Tie a robot's two forearms together so that the driven one carries the other along. They are 3 mm thick, parallel, with inner faces 27.2 mm apart. Each has a slot, 5.1 mm along the arm and 3.1 mm across it, and the slots face each other.

The piece must hold the forearms at their spacing, both inward and outward, and mustn't slide. During assembly a forearm can be tilted by 25°; once its elbow is pinned, it can't tilt again. Learners fit and remove the piece by hand, with no glue and no loose hardware.

About 2 N passes from one arm to the other, square to the piece's flat face. A servo plug of 7.8 × 2.6 mm should be able to pass through the middle. One per arm, 500 arms a year, from a small laser-cutting shop.

The allowed tilt makes a fastener unnecessary. Each end is a curved hook. A forearm goes on 25° aslant and swings straight about the hook's heel. The hook then lies behind its outer face with 0.1 mm of play, and shoulders on the brace stop it moving inward. With the elbow pinned, it can't swing back.

The hook's back is an arc of 5 mm radius about the heel, so the root fills the slot when straight and still passes while it swings.

The piece is 3 mm acrylic, laser-cut, 9 mm wide between the forearms. At the 5 × 3 mm root, 2 N over the 27 mm span gives at most 54 / 7.5 = 7 MPa. A window of 8.4 × 3.6 mm passes the plug and leaves 2.7 mm on each side.

CAD program (FreeCAD, mm):

```python
"""Brace. Each end is a curved hook whose root fills a forearm's slot, so the brace can't slide. A forearm goes on aslant and swings straight about the hook's heel;
the upper arm then keeps it from swinging back."""

import FreeCAD as App
import Part
from FreeCAD import Vector
from math import asin, cos, pi, radians, sin, sqrt, tan

STOCK = 3  # cast acrylic sheet, bought 2.8 to 3.2 thick
T = STOCK  # set to the batch's measured thickness before cutting: slots, layers and feeds follow it
PLAY = 0.1  # end play on each side of a swinging piece, set with its screw before the nut is tightened
EAR_T = 2.5
HORN_SEAT = 13.2  # the piece that a horn drives lies under its arms, round the hub
INNER_X = 23
LEAD_WINDOW = (8.4, 3.6)
BRACE_W = 9
BRACE_NECK = 5
BRACE_FIT = 0.1
HOOK_SWING = 25  # degrees by which a forearm is swung onto the brace's hook
SIDE_SERVO_X = INNER_X + T + EAR_T
CRANK_X = SIDE_SERVO_X - HORN_SEAT
RIGHT_BAR_X = -CRANK_X - T
LEFT_BAR_X = CRANK_X - 3 * (max(T, STOCK) + 2 * PLAY)  # room for bar, forearm and drive link, and for the shoulder's lock nut
LEFT_FOREARM_X = LEFT_BAR_X + T + PLAY
RIGHT_FOREARM_X = RIGHT_BAR_X - PLAY - T
BRACE_HEEL = Vector((LEFT_FOREARM_X - RIGHT_FOREARM_X - T) / 2, -BRACE_NECK / 2, 0)
TIP_R = 1


def polar(center, radius, angle):
    return center + Vector(radius * cos(angle), radius * sin(angle), 0)


half, heel = BRACE_HEEL.x, BRACE_HEEL.y
catch, slope = T + BRACE_FIT, tan(radians(HOOK_SWING))

# the hook's tip is rounded between its end face and its outer arc
swing = -radians(HOOK_SWING)
tip_angle = swing + asin(TIP_R / (BRACE_NECK - TIP_R))
tip_center = polar(BRACE_HEEL, BRACE_NECK - TIP_R, tip_angle)
tip_start = polar(BRACE_HEEL, sqrt((BRACE_NECK - TIP_R) ** 2 - TIP_R ** 2), swing)
tip_middle = polar(tip_center, TIP_R, (swing - pi / 2 + tip_angle) / 2)
tip_end = polar(BRACE_HEEL, BRACE_NECK, tip_angle)
hook_end = polar(BRACE_HEEL, BRACE_NECK, pi / 2)

outline = Part.makePolygon([
    hook_end,
    Vector(half, BRACE_W / 2, 0),
    Vector(0, BRACE_W / 2, 0),
    Vector(0, -BRACE_W / 2, 0),
    Vector(half - (BRACE_W / 2 + heel) * slope, -BRACE_W / 2, 0),
    BRACE_HEEL,
    Vector(half + catch, heel, 0),
    Vector(half + catch, heel - catch * slope, 0),
    tip_start,
])
tip = Part.Arc(tip_start, tip_middle, tip_end).toShape()
hook = Part.Arc(tip_end, polar(BRACE_HEEL, BRACE_NECK, (tip_angle + pi / 2) / 2), hook_end).toShape()

side = Part.Face(Part.Wire(outline.Edges + [tip, hook])).extrude(Vector(0, 0, T))
brace = side.fuse(side.mirror(Vector(0, 0, 0), Vector(1, 0, 0))).removeSplitter()
window = Part.makeBox(LEAD_WINDOW[0], LEAD_WINDOW[1], T + 2, Vector(-LEAD_WINDOW[0] / 2, -LEAD_WINDOW[1] / 2, -1))

result = brace.cut(window)
Part.show(result)
```
